- Lower half of a flameproof limit switch box, outdoors on a valve actuator; 5,000 a year.
- Datum: shaft axis at the cover joint; x along the pipe, y across, z up, in mm.
- Cover: flat joint with a seal; M6 screws at x -60.7, 5.3 and 71.3, y ±48.3; 3 mm dowels at (-53.5, 47.5) and (30, 47.5).
- Shaft: 9 mm, in a 12 x 10 bush from z -27 down; O-ring at z -42.5.
- Bracket: top at z -44.5, 24 mm hole round the shaft, M6 bolts at 50 x 36.
- Switches: M3 at (-23.85, -11.1) and (-34.15, 11.1), z -20.15. Terminals: M3 at (34, ±24), z -12. Cable clip: M3 at (-4, -21.5), z -12.
- G3/4 entries on both sides at x 49.5, z -24.5; M4 earths inside and outside.
- IEC 60079-1 IIB, IP65: 11 mm of joint outside the seal, 6 mm to holes, 3 mm behind blind holes.

This half must contain an explosion, keep rain out and carry almost everything in the box. At 5,000 a year a die is worth paying for, so it is die cast in A380 with its posts, screw lugs and entry blocks in one piece. Joint, bores and threads are then machined, and the outside is powder coated.

The seal groove runs 1 mm from the room's edge, which leaves 11.8 mm out to the rim at the narrowest place, and 6 mm to the corings over the cable entries. The cover screws go through lugs outside it.

The room is 30.5 mm deep under the switches and 39.5 mm at the cable entries, because their 24.5 mm bores reach down to z -36.75. A plinth stands 1 mm lower than this well, so only the plinth meets the bracket. Its M6 holes end under low posts on the room's floor, which leave 3 mm of metal.

The central hub holds the bush, with a 9.1 mm seal bore below. An 18 degree lead-in between them lets the O-ring slide in without being cut.

The part in FreeCAD (millimetres):

```python
"""Box base."""

from math import cos, radians, sin, tan

import FreeCAD as App
import Part
from FreeCAD import Vector

PITCH = {3: 0.5, 4: 0.7, 6: 1, 26.44: 1.814}
TAP_DRILL = {3: 2.5, 4: 3.3, 6: 5, 26.44: 24.5}
G34 = 26.44  # ISO 228 pipe thread G3/4
POINT = 140  # drill point
TAPPED = {"plinth": (6, 10.5), "post": (3, 9), "earth": (4, 7), "entry": (G34, 17)}  # thread and its depth
LEAD_ANGLE, LEAD_W, LEAD_BLEND = radians(18), 0.6, 1  # lead-in for a shaft's O-ring, ISO 3601-2
LEAD_L = LEAD_W / tan(LEAD_ANGLE)
BOX_BOLTS = (50, 36)
BOX_X, BOX_L, BOX_W, RIM_L, RIM_W, WALL, DRAFT = 5.3, 113.5, 80, 144, 110, 4, 1.5
BASE_RIM, BASE_LUG, BASE_H, WELL_H, PLINTH_H, HUB_END, HUB_TOP = 4, 13.5, 34.5, 43.5, 44.5, 48.5, -27
WELL_FROM, WELL_TO, LUG_W, LUG_D = 28.5, 75.5, 17, 17
ROOM_END, SEAL_LAND, HOLE_LAND, CORE_W = 62.5, 1, 6, 6.4
BOX_GROOVE_W = 2
BOX_GROOVE_H = 1.15
CORE_Y = BOX_W / 2 - WALL + SEAL_LAND + BOX_GROOVE_W + HOLE_LAND + CORE_W / 2
LUG_CORES = [(-56, 9), (BOX_X, 13), (71, 7)]  # x, length
COVER_SCREWS = [(BOX_X + x, y) for x in (-66, 0, 66) for y in (-48.3, 48.3)]
DOWELS = [(-53.5, 47.5), (30, 47.5)]
DOWEL_DRILL = 2.8
DOWEL_TIGHT = 2.98
DOWEL_IN = 5
ENTRY_X = 49.5
ENTRY_Y = 62
ENTRY_Z = -24.5
ENTRY_W = 34.5
ENTRY_TOP = -7.5
ENTRY_DEPTH = 28
SHAFT_D = 9
BRONZE_D = 12
BRONZE_L = 10
SHAFT_BORE = SHAFT_D + 0.1
SPLINE_Z = -20
TRIP_H = 7
SWITCH_T = 10.3
SWITCH_X = -29
INSULATOR_T = 0.5
SWITCH_Z = SPLINE_Z + 2 + (TRIP_H - SWITCH_T) / 2
SWITCH_SEAT = SWITCH_Z - INSULATOR_T
SWITCH_SCREWS = [(SWITCH_X + 5.15, -11.1), (SWITCH_X - 5.15, 11.1)]  # miniature microswitch, 22.2 x 10.3
STRIP_X = 34
STRIP_Z = -12
WAY = 8
EARTH = (51, 0)
EARTH_TOP = -26
CLIP_SCREW = (-4, -21.5)
OUTER_EARTH = (-38, BOX_W / 2 - 1, -26)  # on the rear wall
STRIP_SCREWS = [(STRIP_X, -3 * WAY), (STRIP_X, 3 * WAY)]

UP, DOWN = Vector(0, 0, 1), Vector(0, 0, -1)


def turned(wire):
    """Revolves a closed profile in the XZ plane about Z."""
    return Part.Face(wire).revolve(Vector(0, 0, 0), UP, 360)


def rounded(corners, inset=0):
    """An outline from (x, y, corner radius) points, moved in by inset."""
    points = [Vector(x, y, 0) for x, y, r in corners]
    arcs = []
    for i, p in enumerate(points):
        r = corners[i][2]
        back = (points[i - 1] - p).normalize()
        on = (points[(i + 1) % len(points)] - p).normalize()
        half = back.getAngle(on) / 2
        middle = (back + on).normalize()
        centre = p + middle * (r / sin(half))
        ends = (p + back * (r / tan(half)), centre - middle * r, p + on * (r / tan(half)))
        arcs.append([centre + (q - centre) * ((r - inset) / r) for q in ends])
    edges = []
    for i, arc in enumerate(arcs):
        edges.append(Part.Arc(*arc).toShape())
        edges.append(Part.LineSegment(arc[2], arcs[(i + 1) % len(arcs)][0]).toShape())
    return Part.Wire(edges)


def rectangle(x0, x1, width, radius):
    y = width / 2
    return [(x0, -y, radius), (x1, -y, radius), (x1, y, radius), (x0, y, radius)]


def drilled(places, d, depth, way=DOWN, end=None):
    """Tapped holes that end in a drill's point, drilled deeper than the thread."""
    r = TAP_DRILL[d] / 2
    end = end or depth + 2 * PITCH[d]
    profile = [(0, 0), (d / 2, 0), (d / 2, depth), (r, depth), (r, end),
               (0, end + r / tan(radians(POINT / 2))), (0, 0)]
    holes = []
    for place in places:
        hole = turned(Part.makePolygon([Vector(x, 0, z) for x, z in profile]))
        hole.Placement = App.Placement(Vector(*place), App.Rotation(UP, way))
        holes.append(hole)
    return holes


def grid(dx, dy):
    return [(i * dx / 2, j * dy / 2) for i, j in ((-1, -1), (1, -1), (1, 1), (-1, 1))]


def at(points, z):
    return [(x, y, z) for x, y in points]


def posts(points, d, top, root):
    """Drafted bosses, d across at their free end."""
    h = abs(root - top)
    return [Part.makeCone(d / 2, d / 2 + h * tan(radians(DRAFT)), h, Vector(x, y, top), Vector(0, 0, root - top))
            for x, y in points]


def drafted(corners, height, angle=DRAFT):
    """A block on a rounded outline, up or down from z = 0, narrowing by the angle."""
    end = rounded(corners, abs(height) * tan(radians(angle))).translated(Vector(0, 0, height))
    return Part.makeLoft([rounded(corners), end], True, True)


def end_rounded(block, height, edge):
    return block.makeFillet(edge, [e for e in block.Edges if abs(e.CenterOfMass.z - height) < 1e-4])


def tub(x0, x1, width, radius, height, edge):
    """A drafted block from the joint up or down, with its far edge rounded."""
    return end_rounded(drafted(rectangle(x0, x1, width, radius), height), height, edge)


def half_box(depth, height, lug_height):
    """The outside, with the joint flange and its six screw lugs."""
    p = tub(-RIM_L / 2, RIM_L / 2, RIM_W, 6, height, 0.8)  # its corners lie inside the lugs
    p = p.fuse(tub(-BOX_L / 2, BOX_L / 2, BOX_W, 4, depth, 2.5)).removeSplitter()
    inner = [e for e in p.Edges if abs(e.CenterOfMass.z - height) < 1e-4
             and abs(e.CenterOfMass.x) < BOX_L / 2 and abs(e.CenterOfMass.y) < BOX_W / 2]
    p = p.makeFillet(1.2, inner)
    sides = [(i, j) for i in (-1, 0, 1) for j in (-0.5, 0.5)]
    lug = tub(-LUG_W / 2, LUG_W / 2, LUG_D, 3, lug_height, 0.8)
    p = p.multiFuse([lug.translated(Vector(i * (RIM_L - LUG_W) / 2, j * (RIM_W - LUG_D), 0))
                     for i, j in sides]).removeSplitter()
    web = tub(-4.5, 4.5, 14, 3, lug_height, 0.8)  # webs from the lugs to the wall
    p = p.multiFuse([web.translated(Vector(i * (BOX_L / 2 - 3), j * (BOX_W - 6), 0))
                     for i, j in sides]).removeSplitter()
    p = p.fuse(tub(-LUG_W / 2 - 3, LUG_W / 2 + 3, BOX_W + 5, 2, lug_height, 0.8)).removeSplitter()
    return p.translated(Vector(BOX_X, 0, 0))


LEFT = BOX_X - BOX_L / 2


def base_room():
    room = tub(LEFT + WALL, ROOM_END - 5, BOX_W - 2 * WALL, 3, WALL - BASE_H, 1.5)
    well = tub(WELL_FROM + WALL, ROOM_END, BOX_W - 2 * WALL, 3, WALL - WELL_H, 1.5)
    return room.fuse(well).removeSplitter()


def cable_entries():
    """The cable entry blocks, in one piece across the box."""
    side = [(ENTRY_W / 2 - 0.8, -WELL_H - 0.3, 2), (ENTRY_W / 2, ENTRY_TOP, 1.8)]
    corners = [(ENTRY_X + x, z, r) for x, z, r in side + [(-x, z, r) for x, z, r in reversed(side)]]
    straight = RIM_W / 2 - 1
    length = ENTRY_Y - straight
    middle = Part.Face(rounded(corners)).extrude(Vector(0, 0, 2 * straight)).translated(Vector(0, 0, -straight))
    end = end_rounded(drafted(corners, length, 2), length, 0.25).translated(Vector(0, 0, straight))
    other_end = end.rotated(Vector(ENTRY_X, 0, 0), Vector(0, 1, 0), 180)
    entry = middle.fuse(end).fuse(other_end).removeSplitter()
    return entry.rotated(Vector(0, 0, 0), Vector(1, 0, 0), 90)


def base_casting():
    p = half_box(-BASE_H, -BASE_RIM, -BASE_LUG)
    p = p.fuse(tub(WELL_FROM, WELL_TO, BOX_W, 4, -WELL_H, 2)).removeSplitter()
    p = p.fuse(cable_entries()).removeSplitter()
    p = p.fuse(tub(ENTRY_X - 23, ENTRY_X + 22, RIM_W, 2, ENTRY_TOP - 1.9, 0.8)).removeSplitter()
    x, y = BOX_BOLTS
    plinth = drafted(rectangle(-x / 2 - 2, x / 2 + 2, y + 6, 4), BASE_H - PLINTH_H, 3)
    plinth = plinth.cut(drafted(rectangle(-x / 2 + 2, x / 2 - 2, y - 2, 2), BASE_H - PLINTH_H, -3))
    p = p.fuse(plinth.translated(Vector(0, 0, -BASE_H))).removeSplitter()
    p = p.multiFuse(posts(grid(*BOX_BOLTS), 11, -PLINTH_H, -BASE_H)).removeSplitter()
    p = p.multiFuse(posts([(0, 0)], 20, -HUB_END, -BASE_H)).removeSplitter()
    p = p.cut(base_room()).removeSplitter()

    # coring behind the end wall
    cores = [tub(ROOM_END + 2, WELL_TO - 3.5, BOX_W - 2 * WALL, 2.5, WELL_H - 4, 1).translated(
        Vector(0, 0, -WELL_H - 1))]
    for s in (1, -1):  # coring under the lugs, and over and under the entries
        for x, length in LUG_CORES:
            core = tub(-length / 2, length / 2, 3.4, 1.4, BASE_LUG - BASE_RIM, 0.8)
            cores.append(core.translated(Vector(x, s * (BOX_W / 2 + 2), -BASE_LUG)))
        for x0, x1, depth in ((-13, 13, 8.5), (-15, -7.5, 11.5), (7.5, 15, 11.5)):
            core = tub(x0, x1, CORE_W, 1.7, -depth, 0.8)
            cores.append(core.translated(Vector(ENTRY_X, s * CORE_Y, 0)))
        core = tub(-13.5, 13.5, 21, 2, 3.2, 1)
        cores.append(core.translated(Vector(ENTRY_X, s * (ENTRY_Y - 14), -WELL_H - 1)))
    for core in cores:
        p = p.cut(core).removeSplitter()

    for bosses in (
        posts([(0, 0)], 20, HUB_TOP, 1 - BASE_H),
        posts(grid(*BOX_BOLTS), 10.2, HUB_TOP - 1, 1 - BASE_H),
        posts(SWITCH_SCREWS, 6.5, SWITCH_SEAT, 1 - BASE_H),
        posts([CLIP_SCREW], 6.5, STRIP_Z, 1 - BASE_H),
        posts([EARTH], 8.5, EARTH_TOP, 1 - WELL_H),
        posts([(OUTER_EARTH[0], BOX_W / 2 - y) for y in (6.5, 8)], 10.5, OUTER_EARTH[2] + 5.2, 2 - BASE_H),
        posts(STRIP_SCREWS, 6.5, STRIP_Z, 3 - WELL_H),
    ):
        p = p.multiFuse(bosses).removeSplitter()
    return p


def seal_groove(width, depth):
    room = rectangle(LEFT + WALL, ROOM_END, BOX_W - 2 * WALL, 3)
    outer, inner = [Part.Face(rounded(room, -out)).extrude(Vector(0, 0, -depth))
                    for out in (SEAL_LAND + width, SEAL_LAND)]
    return outer.cut(inner)


def shaft_bore(mouth):  # the bush's seat, then a blended lead-in to the bore that the O-ring seals in
    r, end = SHAFT_BORE / 2, -HUB_END
    seat = mouth - BRONZE_L
    blend_z = seat - LEAD_L - LEAD_BLEND * tan(LEAD_ANGLE / 2)
    blend = [Vector(r + LEAD_BLEND * (1 - cos(a)), 0, blend_z + LEAD_BLEND * sin(a))
             for a in (LEAD_ANGLE, LEAD_ANGLE / 2, 0)]
    top = Part.makePolygon([Vector(0, 0, mouth), Vector(BRONZE_D / 2, 0, mouth), Vector(BRONZE_D / 2, 0, seat),
                            Vector(r + LEAD_W, 0, seat), blend[0]])
    bottom = Part.makePolygon([blend[2], Vector(r, 0, end), Vector(0, 0, end), Vector(0, 0, mouth)])
    return turned(Part.Wire(top.Edges + [Part.Arc(*blend).toShape()] + bottom.Edges))


p = base_casting()
p = p.cut(seal_groove(BOX_GROOVE_W, BOX_GROOVE_H))
p = p.cut(shaft_bore(HUB_TOP))
for x, y in COVER_SCREWS:
    p = p.cut(Part.makeCylinder(3, BASE_LUG, Vector(x, y, 0), DOWN))
for x, y in DOWELS:  # the dowels are pressed down to the step
    p = p.cut(Part.makeCylinder(DOWEL_TIGHT / 2, DOWEL_IN - 0.2, Vector(x, y, 0), DOWN))
    p = p.cut(Part.makeCylinder(DOWEL_DRILL / 2, DOWEL_IN + 0.5, Vector(x, y, 0), DOWN))
holes = drilled(at(grid(*BOX_BOLTS), -PLINTH_H), *TAPPED["plinth"], UP)
holes += drilled(at(SWITCH_SCREWS, SWITCH_SEAT) + at(STRIP_SCREWS + [CLIP_SCREW], STRIP_Z), *TAPPED["post"])
holes += drilled(at([EARTH], EARTH_TOP), *TAPPED["earth"])
holes += drilled([OUTER_EARTH], *TAPPED["earth"], Vector(0, -1, 0))
holes.append(Part.makeCylinder(5, 2, Vector(*OUTER_EARTH), Vector(0, 1, 0)))
for s in (1, -1):
    mouth = [(ENTRY_X, s * ENTRY_Y, ENTRY_Z)]
    holes += drilled(mouth, *TAPPED["entry"], Vector(0, -s, 0), ENTRY_DEPTH)
for hole in holes:
    p = p.cut(hole)

result = p.removeSplitter()
Part.show(result)
```
